Draw the thumb for a robot's right hand. It swings 90° about an axis along the forearm, from beside the hand to across the palm, and there closes against the fingers on a handle of up to 0.5 kg. The handle's middle is then 31 mm in front of the axis and 44 mm further toward the fingertips than the datum, a point on the axis.

Toward the fingertips, a servo's metal horn drives it. The horn is 3 mm thick, its outer face 6 mm from the datum, with an arm 9 mm long between rounds of 3.8 and 2.5 mm radius. On that face sit a 6.5 mm boss, 0.7 mm high, and a screw head 3.8 mm across and 2 mm high. Toward the wrist, a fixed 4 mm pin reaches 1 mm past the datum, out of a lug that begins 4.5 mm from it.

The servo gives 0.25 N m, and 0.74 N m at stall. Twenty a year.

Borne at both ends, the thumb doesn't load the servo's shaft alone. Its root, 13 mm long, encloses the horn and ends 0.5 mm short of the lug.

A recess in the shape of the horn, 0.1 mm larger all round and 3 mm deep, keys the thumb to the servo, so no screw has to hold the torque. A 7 mm counterbore takes the horn's boss. The 4.1 mm bore, reamed after printing, runs on the pin at one end and clears the screw head at the other.

The finger itself is 66 mm long and leans 38° away from the axis, so that it reaches round the handle when it has swung across the palm. Its tip is about 56 mm from the axis: the servo presses there with 4.5 N continuously and 13 N at stall. Solid PA12, about 17 mm thick, bears that easily. It is printed in powder and painted.

The model, in CadQuery:

```python
"""Right thumb."""

import math
import cadquery as cq


def row_at(rows, z):
    """The row at height z, on curves that pass through the given rows without overshoot."""
    rates = [[(v - u) / (b[0] - a[0]) for u, v in zip(a, b)] for a, b in zip(rows, rows[1:])]
    slopes = [rates[0], *([2 * p * q / (p + q) if p * q > 0 else 0 for p, q in zip(a, b)] for a, b in zip(rates, rates[1:])), rates[-1]]
    k = max([0, *(i for i in range(len(rows) - 1) if rows[i][0] <= z)])
    h = rows[k + 1][0] - rows[k][0]
    t = (z - rows[k][0]) / h
    return [(1 + 2 * t) * (1 - t) ** 2 * a + t * (1 - t) ** 2 * h * p + t * t * (3 - 2 * t) * b + t * t * (t - 1) * h * q
            for a, b, p, q in zip(rows[k], rows[k + 1], slopes[k], slopes[k + 1])]


def rim(row, turn):
    """The point of a row's outline at an angle from its back."""
    z, x0, x1, y0, y1, fullness = row
    u, v = -math.sin(turn), math.cos(turn)
    size = (abs(u) ** fullness + abs(v) ** fullness) ** (1 / fullness)
    return cq.Vector((x0 + x1) / 2 + (x1 - x0) / 2 * u / size, (y0 + y1) / 2 + (y1 - y0) / 2 * v / size, z)


def heights(rows, count):
    """Heights at even steps along the body's side."""
    fine = [row_at(rows, rows[0][0] + (rows[-1][0] - rows[0][0]) * k / 600) for k in range(601)]
    run = [0]
    for a, b in zip(fine, fine[1:]):
        run.append(run[-1] + math.hypot(b[0] - a[0], max(abs(v - u) for u, v in zip(a[1:5], b[1:5]))))
    return [fine[min(range(601), key=lambda i: abs(run[i] - run[-1] * k / (count - 1)))][0] for k in range(count)]


def sculpt(rows, sections=18, points=28):
    """A smooth solid lofted along z through rows (z, x0, x1, y0, y1, fullness); fullness 2 is an ellipse."""
    wires = []
    for z in heights(rows, sections):
        row = row_at(rows, z)
        ring = [rim(row, math.tau * k / points) for k in range(points)]
        edge = cq.Edge.makeSpline(ring, periodic=True, parameters=list(range(points + 1)))
        wires.append(cq.Wire.assembleEdges([edge]))
    return cq.Workplane(obj=cq.Solid.makeLoft(wires))


LEVER = 9
THUMB_ROOT = (-9, 4)
THUMB_PIN = (4, 12)


def digit(length, radius, curl):
    """A finger along -z with two knuckles, curled toward the palm."""
    rows = []
    for along, size in ((1, 0.25), (0.98, 0.55), (0.92, 0.76), (0.74, 0.86), (0.62, 0.86), (0.46, 1), (0.3, 0.96), (0.16, 1), (0.03, 0.8)):
        x, r = -curl * along ** 2, radius * size
        rows.append((-along * length, x - 1.08 * r, x + 1.08 * r, -r, r, 2.3))
    return sculpt(rows, points=12)


def make_left_thumb():
    """Its root turns between a servo's horn, which keys it, and a pin in the frame."""
    low, high = THUMB_ROOT
    root = (
        cq.Workplane("XY", origin=(0, -7, low))
        .slot2D(14 + 2 * 7.5, 2 * 7.5, 90)
        .extrude(high - low)
        .faces(">Z")
        .edges()
        .fillet(3)
    )
    finger = digit(66, 8.6, 4).rotate((0, 0, 0), (1, 0, 0), -38).translate((0, -15, 2))
    horn = horn_outline(low - 0.5, 0.1).extrude(3.5)
    boss = cq.Workplane("XY", origin=(0, 0, low)).circle(7 / 2).extrude(4)
    pin = cq.Workplane("XY", origin=(0, 0, low)).circle((THUMB_PIN[0] + 0.1) / 2).extrude(high - low)
    return root.union(finger).cut(horn).cut(boss).cut(pin)


def horn_outline(z, room=0):
    hub, tip = 3.8 + room, 2.5 + room
    s = (hub - tip) / LEVER
    c = math.sqrt(1 - s * s)
    return (
        cq.Workplane("XY", origin=(0, 0, z))
        .moveTo(hub * c, -hub * s)
        .threePointArc((0, hub), (-hub * c, -hub * s))
        .lineTo(-tip * c, -LEVER - tip * s)
        .threePointArc((0, -LEVER - tip), (tip * c, -LEVER - tip * s))
        .close()
    )


result = make_left_thumb().mirror("XZ")
```
